Six of these hold a quadcopter's top plate 49.5 mm above its bottom plate. That makes 1,800 a year.

Take the lower end as datum. Both ends stand square on flat 2.5 mm plates with 3.2 to 3.4 mm holes, and an M3 screw enters each end on the axis. The screws reach in by 5.5 to 7 mm. At the tail, a printed housing with 6.3 mm bores slides down over two of the posts.

The battery above presses with 120 N at full thrust, shared among ten posts; allow for all of it on one. Landings add shocks and some bending. Rotor vibration never stops, and the craft flies in drizzle. Mass counts.

The housing's 6.3 mm bores allow a 6 mm post, and that is ample. With all 120 N on one post, the tapped section of π/4 x (6² - 3²) = 21 mm² sees under 6 MPa.

So strength doesn't call for steel, and 6061-T6 bar saves mass. Each post is cut, faced, drilled, tapped and black anodised. Facing matters most: the length and the square ends set how flat the top plate lies.

The 2.5 mm tapping hole runs right through, which serves both ends and takes out a little weight. The threads are 10 mm deep, so a screw that reaches 7 mm in never bottoms before it clamps. A 0.3 mm chamfer on the rims starts the screw and helps the housing slide on.

The part in build123d (millimetres):

```python
"""Long standoff."""

from build123d import *

PLATE = 2.5
ARM = 7
BAY = 40
Z_BOTTOM = PLATE  # heights of undersides over the floor; another 2.5 mm plate, a skid, lies under the bottom plate
Z_ARM = Z_BOTTOM + PLATE
Z_CLAMP = Z_ARM + ARM
Z_BAY = Z_CLAMP + PLATE
Z_TOP = Z_BAY + BAY
STANDOFF_D = 6
STANDOFF_THREAD = 3
STANDOFF_CORE = 2.5
STANDOFF_TAPPED = 10  # the screws go in 5.5 to 7
STANDOFF_CHAMFER = 0.3
LONG_STANDOFF = Z_TOP - Z_ARM
length = LONG_STANDOFF

with BuildPart() as post:
    with BuildSketch():
        Circle(STANDOFF_D / 2)
    extrude(amount=length)
    Hole(STANDOFF_CORE / 2)
    for end in (Plane.XY.offset(length), Plane(origin=(0, 0, 0), z_dir=(0, 0, -1))):
        with BuildSketch(end):
            Circle(STANDOFF_THREAD / 2)
        extrude(amount=-STANDOFF_TAPPED, mode=Mode.SUBTRACT)
    rims = post.edges().filter_by(GeomType.CIRCLE).group_by(Axis.Z)
    chamfer(rims[0] + rims[-1], STANDOFF_CHAMFER)

result = post.part
```
